A bomb disposal robot looks out through its nose and tail. In each, a sealed camera and a lamp fill two windows of the 2 mm sheet wall, with their flanges behind it. This part holds both units from inside.

Heights are from the ground, and widths from the hull's middle.

- Camera, centred at 141 mm: window in the wall 34 × 26 mm; flange 37.6 × 29.6 × 2 mm; the body behind it is 31.4 × 23.4 mm and reaches 11.5 mm in from the wall.
- Lamp, centred at 112 mm: window in the wall 36 × 18 mm; flange 39.6 × 21.6 × 2 mm; body 33.4 × 15.4 mm, equally deep.
- The wall has six holes for M3 screws, 23 mm to either side, at 98, 126 and 154 mm. Only their heads can be reached, from outside.
- The flanges are bedded in sealant and must stay pressed against the wall in rain and through knocks.
- 300 a year.

One plate can hold both units, since the six screws surround them. The screws are driven from outside, so the plate itself must be the nut: it is 8 mm thick, and takes an M3 thread through its full depth.

I mill it from 6061, 56 × 67 mm. Two rebates, 1.7 mm deep and 0.4 mm larger than the flanges, locate camera and lamp. Inside them, windows of 32 × 24 and 34 × 16 mm let the bodies through, and leave a ledge to press on each flange all round. A 9 mm bar stays between the windows, so that the middle pair of screws can press on both units.

The rebates are shallower than the flanges are thick, so that the ledges surely press. With rebates of 2 mm, the plate could land on the wall first and leave camera and lamp to the sealant alone. At 1.7 mm, with a tolerance of ±0.1 mm on rebate and flange, the flanges stand 0.1 to 0.5 mm proud and take the screws' pull.

The rebates' corners have a radius of 5.5 mm and the windows' 3.5 mm, which ordinary end mills can cut.

The part in CadQuery (millimetres):

```python
"""Camera holder. Clamps the flanges of a drive camera and a lamp against the inside of the hull. Z points into the hull."""

import cadquery as cq

CAMERA_Z, LAMP_Z = 141, 112
PANEL_SCREWS = [(x, z) for x in (-23, 23) for z in (98, 126, 154)]
CAMERA_WINDOW, LAMP_WINDOW = (34, 26), (36, 18)


def pad(width, height, depth, r, z):
    """A block with rounded corners, centred at height z on the panel."""
    return (
        cq.Workplane("XY", origin=(0, z, 0))
        .box(width, height, depth, centered=(True, True, False))
        .edges("|Z")
        .fillet(r)
    )


part = pad(56, 67, 8, 4, 126.5)
for (w, h), z in ((CAMERA_WINDOW, CAMERA_Z), (LAMP_WINDOW, LAMP_Z)):
    part = part.cut(pad(w + 4, h + 4, 1.7, 5.5, z))  # the 2 mm flanges stand proud, so the ledges press on them
    part = part.cut(pad(w - 2, h - 2, 8, 3.5, z))
part = part.cut(cq.Workplane("XY").pushPoints(PANEL_SCREWS).circle(3 / 2).extrude(8))

result = part
```
